- Locks the round cap of a pool cleaner: a quarter turn of a finger knob swings this part under a fixed collar.
- Datum: the knob's axis, and the cap's top face as height 0.
- The knob's stem is 8 mm across with a flat 3 mm from the axis, from −10.8 to −15.2. It has a core hole for a 2.9 mm screw from below. When the cap is locked, the flat faces the collar.
- The cap's socket ends at −10.6. Two stop posts hang beside the stem, 6.5 to 11.5 mm from the axis, down to −13.8. Each stops the part at one end of a 90° turn, with its face 3.5 mm from the part's centreline.
- The collar's underside is at −10.4, from 13.6 to 16.1 mm from the axis in the locked direction.
- Free room reaches down to −28.
- Loads: 25 N from a pull on the cap; 0.3 N m of finger torque against a stop.
- Wet, chlorinated; 100,000 a year.

This is a small lever that slides under a plastic edge and knocks against stops, so it is acetal, injection moulded.

The lug is 7 mm wide to meet both posts, and reaches 16 mm, which puts 2.4 mm under the collar. Its top lies at −10.8, 0.4 mm below the collar, so it swings in without binding. It is 3 mm thick, as deep as the posts reach. With 25 N at its tip, 10 mm from the hub, it sees 250 N mm and 250 / 10.5 = 24 MPa. Against a post, 0.3 N m at 9 mm gives 33 N.

The hub is 12 mm across, with a D-shaped bore that takes the torque on the stem's flat. The screw therefore only holds the cam on, through a 1.8 mm web under the stem's end.

The model, in CadQuery:

```python
"""Knob cam."""

from math import radians, tan
import cadquery as cq

WALL = 3
FINE = 0.6  # degrees: ribs, bosses and bores
CLEAR_SMALL = 3.2
STEM_D = 8
STEM_END = -15.2
STEM_FLAT = 3
CAM_TOP = -10.8
CAM_BOTTOM = -17
CAM_REACH = 16
CAM_W = 7


def lean(height, draft=FINE):
    return abs(height) * tan(radians(draft))


def peg(d, wide, narrow):
    return (
        cq.Workplane("XZ")
        .polyline([(0, wide), (d / 2, wide), (d / 2 - lean(narrow - wide), narrow), (0, narrow)])
        .close()
        .revolve(360, (0, 0, 0), (0, 1, 0))
    )


def make_knob_cam():
    """In the knob's frame."""
    arm = (
        cq.Workplane("XY", origin=(CAM_REACH / 2 + 1, 0, CAM_TOP))
        .rect(CAM_REACH - 2, CAM_W)
        .extrude(-WALL)
        .edges("|Z")
        .fillet(2)
    )
    flat = (
        cq.Workplane("XZ")
        .polyline([(-6, CAM_TOP), (STEM_FLAT + 0.05, CAM_TOP), (STEM_FLAT, STEM_END), (-6, STEM_END)])
        .close()
        .extrude(5, both=True)
    )
    socket = peg(STEM_D + 0.1, CAM_TOP, STEM_END).intersect(flat)
    screw_hole = (
        cq.Workplane("XY", origin=(0, 0, CAM_BOTTOM))
        .circle(CLEAR_SMALL / 2)
        .extrude(STEM_END - CAM_BOTTOM)
    )
    return peg(STEM_D + 4, CAM_TOP, CAM_BOTTOM).union(arm).cut(socket).cut(screw_hole)


result = make_knob_cam()
```
